This piston drives the 16 mm rod of a hydraulic ram, pushing with up to 7,800 N at 62 bar, and carries a bought seal (40 × 32.5 × 3.2 mm) and a split guide ring (40 × 37 × 9.7 mm) in a hard-anodised 40 mm bore. The chamber is 292.5 mm long and the stroke must be 254 mm, with the piston itself as the stop at both ends; the rear wall has a 4 mm port 15 mm from the axis and a 6.5 mm port 11 mm from it, which must stay open. The rod arrives with a 15.92 mm shank, a flat shoulder and an M12x1.25 stud 16.5 mm long, is tightened to 12 kN with locking compound on its shank and thread, and also brings bending; 1,000 pistons are needed a year.

Chamber less stroke fixes the length: 292.5 - 254 = 38.5 mm. The body is 39.6 mm across, so only the guide ring and the seal touch the bore.

The rod's shoulder decides the material. It bears on about 72 mm², so 12 kN of preload and 7.8 kN of thrust give some 270 MPa. That is the yield of 6061-T6, but about half that of 7075-T6, so the piston is turned from the latter.

The rod's shank sits 14 mm deep in a 16 mm pilot bore. Locking compound fills the 0.08 mm of play between them, so the pilot takes the bending, and the stud behind it sees mainly tension.

At the rear, a boss 19 mm across and 6 mm long meets the chamber's wall. It holds the piston's face off the ports, covering only the edge of the larger one, so oil can start the stroke. Two flats 17 mm apart on the boss take a spanner while the rod is tightened.

The part in FreeCAD (millimetres):

```python
"""Piston."""

import FreeCAD as App
import Part
from FreeCAD import Vector
from math import radians, tan

BORE = 40
ROD_D = 16
STROKE = 254
M12_STUD = (12, 1.25)
DRILL_POINT = 140
LEAD = 0.4
FRONT_X = 51
SPIGOT_L = 8
CAP_X = 373.5
CAP_NOSE_L = 22
PISTON_X = FRONT_X + SPIGOT_L
PISTON_L = CAP_X - CAP_NOSE_L - STROKE - PISTON_X
PISTON_D, PISTON_BOSS_D, PISTON_BOSS_L, PISTON_FLATS, ROD_PILOT, ROD_STUD_L = 39.6, 19, 6, 17, 14, 16.5


def point_length(d):
    return d / 2 / tan(radians(DRILL_POINT / 2))


def half_section(points):
    """A face in the yz plane through (radius, z) points."""
    corners = [Vector(0, r, z) for r, z in points]
    return Part.Face(Part.makePolygon(corners + corners[:1]))


def turn(points):
    """Revolves an outline of (radius, z) points, closed along the z axis."""
    ends = [(0, z) for r, z in (points[-1], points[0]) if r]
    return half_section([*points, *ends]).revolve(Vector(0, 0, 0), Vector(0, 0, 1), 360)


def groove_ring(groove, to_d):
    z0, z1, d = groove
    section = half_section([(d / 2, z0), (to_d / 2, z0), (to_d / 2, z1), (d / 2, z1)])
    return section.revolve(Vector(0, 0, 0), Vector(0, 0, 1), 360)


def bored(z, d, depth, lead=LEAD):
    """A flat-bottomed bore that goes down from z."""
    return turn([(d / 2 + lead, z), (d / 2, z - lead), (d / 2, z - depth)])


def tapped(z, thread, engaged, lead=LEAD):
    """A blind thread for a screw that goes `engaged` deep."""
    d, pitch = thread
    depth = round(engaged + 1.5 * pitch + 0.05, 1)
    under = round(depth + 1.5 * pitch + 0.3, 1)
    drill = round(d - pitch, 1)
    return turn([(d / 2 + lead, z), (d / 2, z - lead), (d / 2, z - depth),
                 (drill / 2, z - depth), (drill / 2, z - under), (0, z - under - point_length(drill))])


def flats(across, z0, z1, size=40):
    """Two flats that face y."""
    return [Part.makeBox(2 * size, size, z1 - z0, Vector(-size, y, z0))
            for y in (across / 2, -across / 2 - size)]


PISTON_OUTLINE = [(PISTON_BOSS_D / 2 - 0.5, 0), (PISTON_BOSS_D / 2, 0.5), (PISTON_BOSS_D / 2, PISTON_BOSS_L), (PISTON_D / 2 - 1, PISTON_BOSS_L), (PISTON_D / 2, PISTON_BOSS_L + 1),
                  (PISTON_D / 2, PISTON_L - 1), (PISTON_D / 2 - 1, PISTON_L)]
# z0, z1, diameter
WEAR_RING_GROOVE, PISTON_SEAL_GROOVE = (11, 20.7, 37), (27, 30.2, 32.5)

piston = turn(PISTON_OUTLINE)
for groove in (WEAR_RING_GROOVE, PISTON_SEAL_GROOVE):
    piston = piston.cut(groove_ring(groove, BORE))
for flat in flats(PISTON_FLATS, 0, PISTON_BOSS_L):
    piston = piston.cut(flat)
piston = piston.cut(bored(PISTON_L, ROD_D, ROD_PILOT))  # rod pilot
piston = piston.cut(tapped(PISTON_L - ROD_PILOT, M12_STUD, ROD_STUD_L, lead=0.1))  # rod thread

result = piston.removeSplitter()
Part.show(result)
```
